Along the top of a server case's right side, this part seats the sliding cover, locks and earths it, and carries one end of a light crossbar. From the centre plane (x), rack ears' front face (y) and underside (z): the case side's inner face is at x = 213.8 and its top edge at z = 161.4; the cover's inner faces, left in bare zinc, are at x = 214.1 and z = 174.8. The cover has 5 mm pins, 6 long, at z = 167.5 and y = 100, 250 and 400; it lifts off after sliding back 10, and M3 screws lock it at y = 64 and 422. The crossbar's underside is at z = 164.8, with M3 screws at x = 201.5, y = 333 and 385, and wall tabs already lie against the case side below z = 157, up to y = 75 and from y = 437. The rail fits between the front wall's rear face at y = 26.2 and the rear wall's inner face at y = 466.8; 3,000 are needed a year.

The rail has to continue the case side upward and give the cover a ledge, so it is an angle of 1.2 mm galvanised steel, punched and folded. Its upright laps the side from z = 149 to 161.4 for spot welds. That lap is cut back in front of y = 80 and behind y = 434, where the wall tabs lie. The ledge is 7.2 wide with its top at 174.8.

Each cover pin has an L-slot. A 7 mm gap, 10 behind the pin's shut position, lets it drop in, and a 6.2 slot leads it forward and holds the cover down. The two cover screws go into tapped collars, because 1.2 of sheet alone holds too little thread.

For the crossbar, two tongues 12 wide are folded inward 10 below the ledge, with slits of 2 beside them. The rail is masked when the case is coated, so bare zinc meets the cover and earths it.

CAD program (FreeCAD, mm):

```python
"""Right side rail. Spot-welded inside the top of a side: it seats the cover, takes its pins and screws, and carries the crossbar."""

import math

import FreeCAD as App
import Part
from FreeCAD import Vector

W, H, D = 430, 176, 468
T = 1.2                                   # shell sheet; every inside radius is one thickness
XI = W / 2 - T                            # inner face of a side
WALL = 25                                 # front face of the front wall
BACK = WALL + T                           # its rear face, where the body starts
REAR = D - T                              # inner face of the rear wall
SEAM = 162                                # lower edge of the cover
DECK = H - T                              # top of the ledges under the cover
LEDGE = 7.2
RELIEF = 2                                # slit beside a flange
COVER_SLIDE = 10
COVER_Z, COVER_PIN_Y, COVER_PIN_D = 167.5, (100, 250, 400), 5
RAIL_LAP = (80, 434, 149)                 # where a side rail laps the body: from, to, lower edge
BAR_X = 206
BAR_Z = 166
BAR_SCREW_Y = (333, 385)

COVER_SCREWS = [(64, COVER_Z), (422, COVER_Z)]
BAR_SCREWS = [(BAR_X - 4.5, y) for y in BAR_SCREW_Y]
THREAD = 3
COLLAR_H = 1


def fold(ys, bottom, top, width):
    """Sheet bent at right angles: up the inner face of the side, then inwards."""
    y = ys[0]
    a = Vector(XI, y, bottom)
    b = Vector(XI, y, top - 2 * T)
    c = Vector(XI - 2 * T, y, top)
    d = Vector(XI - width, y, top)
    e = Vector(XI - width, y, top - T)
    f = Vector(XI - 2 * T, y, top - T)
    g = Vector(XI - T, y, top - 2 * T)
    h = Vector(XI - T, y, bottom)
    centre = Vector(XI - 2 * T, y, top - 2 * T)
    diagonal = Vector(math.sqrt(0.5), 0, math.sqrt(0.5))
    wire = Part.Wire([
        Part.LineSegment(a, b).toShape(),
        Part.Arc(b, centre + diagonal * (2 * T), c).toShape(),
        Part.LineSegment(c, d).toShape(),
        Part.LineSegment(d, e).toShape(),
        Part.LineSegment(e, f).toShape(),
        Part.Arc(f, centre + diagonal * T, g).toShape(),
        Part.LineSegment(g, h).toShape(),
        Part.LineSegment(h, a).toShape(),
    ])
    return Part.Face(wire).extrude(Vector(0, ys[1] - ys[0], 0))


def block(xs, ys, zs):
    return Part.makeBox(
        xs[1] - xs[0], ys[1] - ys[0], zs[1] - zs[0], Vector(xs[0], ys[0], zs[0])
    )


def about(middle, width):
    return middle - width / 2, middle + width / 2


def collars(body, points, inward):
    """Extruded and tapped holes, through a sheet whose outer face holds the points."""
    for point in points:
        collar = Part.makeCylinder((THREAD + T) / 2, COLLAR_H, point + inward * T, inward)
        hole = Part.makeCylinder(THREAD / 2, T + COLLAR_H, point, inward)
        body = body.fuse(collar).cut(hole)
    return body


ends, slot = (BACK + 0.6, REAR - 0.2), COVER_PIN_D + 1.2
rail = fold(ends, RAIL_LAP[2], DECK, LEDGE)
for ys in ((ends[0], RAIL_LAP[0]), (RAIL_LAP[1], ends[1])):
    rail = rail.cut(block(about(XI, 4), ys, (RAIL_LAP[2], SEAM - 3)))
for y in BAR_SCREW_Y:
    rail = rail.cut(block(about(XI, 20), about(y, 12 + 2 * RELIEF), (BAR_Z - 5.2, DECK)))
    rail = rail.fuse(fold(about(y, 12), BAR_Z - 7, BAR_Z - T, 18))
for y in COVER_PIN_Y:      # an L-slot: the pin drops in behind and slides forward
    rail = rail.cut(
        block(about(XI, 20), about(y + COVER_SLIDE, COVER_PIN_D + 2), (COVER_Z - slot / 2, DECK))
    )
    rail = rail.cut(block(about(XI, 4), (y - slot / 2, y + COVER_SLIDE), about(COVER_Z, slot)))
rail = collars(rail, [Vector(XI, y, z) for y, z in COVER_SCREWS], Vector(-1, 0, 0))
rail = collars(rail, [Vector(x, y, BAR_Z - T) for x, y in BAR_SCREWS], Vector(0, 0, -1))

result = rail.removeSplitter()
Part.show(result)
```
